This is the first gear of a servo, fixed on a plain 1.5 mm motor shaft that turns at 13,200 rpm and gives 5 mN·m at stall. It drives a brass wheel of 51 teeth, module 0.3, profile shift -0.45 and 1 mm face, on an axis 9 mm away, and must give a reduction of about 5.7. It turns in a greased pocket 3.8 mm across. The yearly need is 50,000.

A reduction of 51:9 sets nine teeth, and at module 0.3 the pitch diameter is only 2.7 mm. A shift of +0.45 matches the wheel, keeps the 9 mm centre distance and removes nearly all the undercut that nine teeth would have. It also makes the tips pointed, so the outside is topped from 3.57 to 3.5 mm to leave them a land. That clears the pocket by 0.15 mm a side.

The tooth force is 5 / 1.35 = 3.7 N, low enough for brass C360, which turns and hobs quickly.

The bore is 1.48 mm, a 0.02 mm press on the shaft. Only 0.37 mm of wall is left under the teeth, and the press stretches it by about 1.3%. That is past yield, but brass gives without cracking. The pinion is 2 mm long for a 1 mm wheel; the extra length adds grip and lets the wheel float endways.

CAD program (FreeCAD, mm):

```python
"""Motor pinion."""

import FreeCAD as App
import Part
from FreeCAD import Vector
from math import acos, cos, pi, radians, sin, tan


class Teeth:
    def __init__(self, module, count, shift, backlash=0.015):
        self.module = module
        self.count = count
        self.shift = shift
        self.backlash = backlash  # comes off each tooth

    @property
    def pitch_d(self):
        return self.module * self.count

    @property
    def tip_d(self):
        return self.module * (self.count + 2 + 2 * self.shift)

    @property
    def root_d(self):
        return self.tip_d - 4.5 * self.module


MOTOR_PINION = Teeth(0.3, 9, 0.45)
PRESSURE_ANGLE = 20
PRESS = 0.02
BREAK = 0.1  # edges of the gear blanks
MOTOR_PINION_D, MOTOR_PINION_L = 3.5, 2  # topped, so that its teeth keep a land
MOTOR_SHAFT_D = 1.5


def tooth_outline(teeth):
    """Involute teeth with rounded roots; one tooth points along +x."""
    alpha = radians(PRESSURE_ANGLE)
    base, tip, root = teeth.pitch_d / 2 * cos(alpha), teeth.tip_d / 2, teeth.root_d / 2
    foot = max(base, root + 0.25 * teeth.module)
    thickness = teeth.module * (pi / 2 + 2 * teeth.shift * tan(alpha)) - teeth.backlash
    radii = [foot + (tip - foot) * k for k in (0, 0.15, 0.5, 1)]
    flank = [(r, thickness / teeth.pitch_d + tan(alpha) - alpha - tan(acos(base / r)) + acos(base / r)) for r in radii]
    step = 2 * pi / teeth.count

    def at(r, a):
        return Vector(r * cos(a), r * sin(a), 0)

    def spline(points):
        curve = Part.BSplineCurve()
        curve.interpolate(points)
        return curve.toShape()

    edges = []
    for k in range(teeth.count):
        rising = [at(r, k * step - half) for r, half in flank]
        falling = [at(r, k * step + half) for r, half in flank]
        edges += [
            spline(rising),
            Part.Arc(rising[-1], at(tip, k * step), falling[-1]).toShape(),
            spline(falling),
            Part.Arc(falling[0], at(root, (k + 0.5) * step), at(foot, (k + 1) * step - flank[0][1])).toShape(),
        ]
    return Part.Face(Part.Wire(edges))


bore = MOTOR_SHAFT_D - PRESS
blank = Part.makeCylinder(MOTOR_PINION_D / 2, MOTOR_PINION_L)
blank = blank.cut(Part.makeCylinder(bore / 2, MOTOR_PINION_L))
ends = [e for e in blank.Edges if isinstance(e.Curve, Part.Circle)]
blank = blank.makeChamfer(BREAK, ends)
# the seam of the blank lies in a gap, so that every land is one face
blank.rotate(Vector(0, 0, 0), Vector(0, 0, 1), 180 / MOTOR_PINION.count)

gear = blank.common(tooth_outline(MOTOR_PINION).extrude(Vector(0, 0, MOTOR_PINION_L)))

result = gear
Part.show(result)
```
